A robot holds a touch screen in front of its chest, on two hollow plastic arms. This part is the load-bearing core of the right arm. Sideways and forward distances are from the robot's axis, heights from the top of its shoulder plate.

- Shoulder plate: M4 threads 55 and 69 mm out, each 15 mm ahead and behind.
- Screen carrier: underside 114 mm down, M4 threads 157 mm out, 169 and 193 mm ahead.
- The arm's shell has three M4 bosses ending 211 mm out: 11 mm behind and 54 down; 8 ahead and 132 down; 128 ahead and 143 down.
- Way in from the shoulder: a slot 50 mm wide, 20 mm below to 8 above. Way out to the carrier: 159 to 203 mm ahead, 111 to 138 down.
- Inside the forearm: 95 to 167 mm down.
- The shell is open toward the body and takes the bracket from there, before a lid with both slots closes it. The opening runs from 102 to 159 mm down at the forearm; its elbow, 44 mm behind, is rounded to 70 mm.
- Load: 12.5 N of weight 185 mm ahead, plus a 30 N press, 17° below level, at the screen's lower edge, 223 ahead and 96 down.
- Visitors should not feel it give.
- 60 a year.

Stiffness decides this part. Weight and press together make 2.3 + 4.8 = 7.1 N m about the shoulder, and twist the flange that reaches out from the shoulder plate.

That flange is 48 mm wide, nearly filling its slot, and 136 mm long from the outer screws to the arm. In 6 mm steel it twists 0.0038 rad, which lowers the hand, 181 mm ahead, by 0.7 mm. In 3 mm it would give about eight times as much. The shear stress from this twist is low, about 13 MPa.

The rest follows from the bosses and slots. An L-shaped web stands upright inside the arm, its outer face against the bosses at 211 mm. Its forearm is 25 mm deep. A second flange, 42 mm wide, turns in under the screen carrier.

One laser-cut blank with two bends makes all of it, with no weld between shoulder and hand. All nine holes are 4.5 mm, for M4. Zinc plating protects it.

The model, in OpenSCAD:

```openscad
// Right arm bracket. An L of steel inside the arm: one flange lies on the shoulder plate, the other under the screen carrier.
//
// X runs to a visitor's right and -Y ahead, both from the robot's axis. Z is the height above the floor; the top of the shoulder plate lies at 1004.

$fn = 192;
eps = 0.01;

CLEAR_4 = 4.5;  // M4 clearance holes
PLATE_T = 4;  // thickness of the shoulder plate
SHOULDER_Z = 1000;
SHOULDER_TOP = SHOULDER_Z + PLATE_T;

// steel bracket
ARM_T = 6;
ARM_WEB_X = 205;
ARM_WEB_HALF = 24;
ARM_WEB_LOW = 850;
ARM_ELBOW = 50;
ARM_FLANGE_X = 46;
ARM_SCREW_X = [55, 69];
ARM_SCREW_Y = 15;

// flange under the screen carrier
HAND_Y = [-202, -160];
HAND_Z = 890;
HAND_X = 146;
HAND_SCREW_X = 157;
HAND_SCREW_Y = [-193, -169];
ARM_BOSSES = [[11, 950], [-8, 872], [-128, 861]];

middle = ARM_WEB_X + ARM_T / 2;
half = ARM_WEB_HALF;
shoulder = SHOULDER_TOP + ARM_T / 2;
hand = HAND_Z - ARM_T / 2;
top = shoulder - 2 * ARM_T;
wrist = hand - 2 * ARM_T;

function xy(p) = [p[0], p[1]];
function way(a, b) = (b - a) / norm(b - a);

// The arc that rounds a square corner p between its neighbours.
function rounded_corner(before, p, after, r) =
    let (u = way(p, before), v = way(p, after), steps = $fn / 4)
    [for (i = [0:steps])
        let (a = 90 * i / steps)
        p + r * (u * (1 - sin(a)) + v * (1 - cos(a)))];

// A polygon with square corners through [x, y, corner radius].
module rounded_outline(points) {
    n = len(points);
    polygon([
        for (i = [0:n - 1])
            let (p = points[i])
            each p[2] == 0
                ? [xy(p)]
                : rounded_corner(xy(points[(i + n - 1) % n]), xy(p), xy(points[(i + 1) % n]), p[2])
    ]);
}

// The section of a flange that starts at x, with its middle line at height z,
// and turns down into the web at an inside radius of one thickness.
module folded(x, z, low, t) {
    rounded_outline([
        [x, z - t / 2, 0],
        [middle - t / 2, z - t / 2, t],
        [middle - t / 2, low, 0],
        [middle + t / 2, low, 0],
        [middle + t / 2, z + t / 2, 2 * t],
        [x, z + t / 2, 0]
    ]);
}

// Extrudes a section in x and z between two values of y.
module strip_along_y(ys) {
    translate([0, ys[1], 0])
        rotate([90, 0, 0])
            linear_extrude(ys[1] - ys[0])
                children();
}

module web() {
    translate([ARM_WEB_X, 0, 0])
        rotate([90, 0, 90])
            linear_extrude(ARM_T)
                rounded_outline([
                    [-half, top, 0],
                    [-half, wrist, 15],
                    [HAND_Y[0], wrist, 0],
                    [HAND_Y[0], ARM_WEB_LOW, 6],
                    [half, ARM_WEB_LOW, ARM_ELBOW],
                    [half, top, 0]
                ]);
}

module screw_hole() {
    translate([0, 0, -eps])
        cylinder(d = CLEAR_4, h = ARM_T + 2 * eps);
}

difference() {
    union() {
        web();
        strip_along_y([-half, half])
            folded(ARM_FLANGE_X, shoulder, top - 1, ARM_T);
        strip_along_y(HAND_Y)
            folded(HAND_X, hand, wrist - 1, ARM_T);
    }

    for (p = ARM_BOSSES)
        translate([ARM_WEB_X, p[0], p[1]])
            rotate([0, 90, 0])
                screw_hole();

    for (x = ARM_SCREW_X, y = [-ARM_SCREW_Y, ARM_SCREW_Y])
        translate([x, y, SHOULDER_TOP])
            screw_hole();

    for (y = HAND_SCREW_Y)
        translate([HAND_SCREW_X, y, HAND_Z - ARM_T])
            screw_hole();
}
```
